- Main body of an ultra-high-vacuum cross; it joins two end flanges and carries two opposed branches.
- Datum: the tube's centre. The end flanges have sockets of 101.9 mm bore whose floors lie 101 mm to each side. Their own bores will be cut to match this tube.
- The two branches share one axis, square to the tube through its centre. Their feet are coped to a 50.8 mm radius and their bore is 35.1 mm.
- All joints are welded from inside. The end welds must fuse the whole wall.
- A loose ring with a 103 mm bore slides along the outside.
- At least 90 mm must stay clear inside after welding.
- Loads: 1 bar from outside, and 68 N·m of bending at a held end.
- Baked at 300 °C.
- 300 a year.

The sockets and the copes both ask for an outside of 101.6 mm, which leaves 0.3 mm of play in each socket. Length is 202 mm, so both ends bottom.

The wall is my choice. At 2.1 mm the plain tube collapses at about 39 bar, and 68 N·m gives 68,000/16,000 mm³ = 4.2 MPa, so neither load sets it. It is thin enough to fuse through from inside. The bore is then 97.4 mm, and a weld bead 4 mm wide and 0.2 mm high at each end leaves 97.0 mm clear.

I use 304L tube, low in carbon for the welds. It is sawn, faced to length and skimmed outside to fit the sockets. One 35.1 mm hole goes straight through both walls, the same size as the branches' bore, so a single bar can line up all three pieces for tacking.

The part in build123d (millimetres):

```python
"""Run tube. Tube along x, with a hole for each branch."""

from types import SimpleNamespace
from build123d import *

CF100 = SimpleNamespace(
    name="CF100",
    d=152, thick=20, holes=16, hole_d=8.4, bolt_circle=130.3, recess_d=120.6, knife_d=115.3,  # ISO 3669 DN100 CF
    tube_d=101.6, bore=97.4, setback=9,  # setback: from the face to the tube's end
    back_bore=107,  # in the back of the bolt ring
    ring_bore=103,  # the land on which a loose ring rides along the tube
    socket_d=101.9, seat_depth=12.5,  # tube socket, and the ring's seat for its insert
)
CF40 = SimpleNamespace(
    name="CF40",
    d=70, thick=12.7, holes=6, hole_d=6.7, bolt_circle=58.7, recess_d=48.3, knife_d=41.9,  # ISO 3669 DN40 CF
    tube_d=38.1, bore=35.1, setback=4.5,
    back_bore=39.6, ring_bore=39.6,
    socket_d=38.3, seat_depth=7,  # tube socket, and the ring's seat for its insert
)
RUN_REACH = 110  # from the centre of the cross to a face
RUN_END = RUN_REACH - CF100.setback  # from the centre to a tube's end
BEAD_W, BEAD_H = 4, 0.2  # the torch leaves a bead in each end of the run; it is drawn on the tube

bore = CF100.bore / 2
with BuildPart() as tube:
    with BuildSketch(Plane.YZ):
        Circle(CF100.tube_d / 2)
        Circle(bore, mode=Mode.SUBTRACT)
    extrude(amount=RUN_END, both=True)
    Hole(CF40.bore / 2)
    with BuildSketch():  # weld beads
        with BuildLine():
            bead = SagittaArc((RUN_END, bore), (RUN_END - BEAD_W, bore), BEAD_H)
            Line(bead @ 1, bead @ 0)
        make_face()
        mirror(about=Plane.YZ)
    revolve(axis=Axis.X)

result = tube.part
```
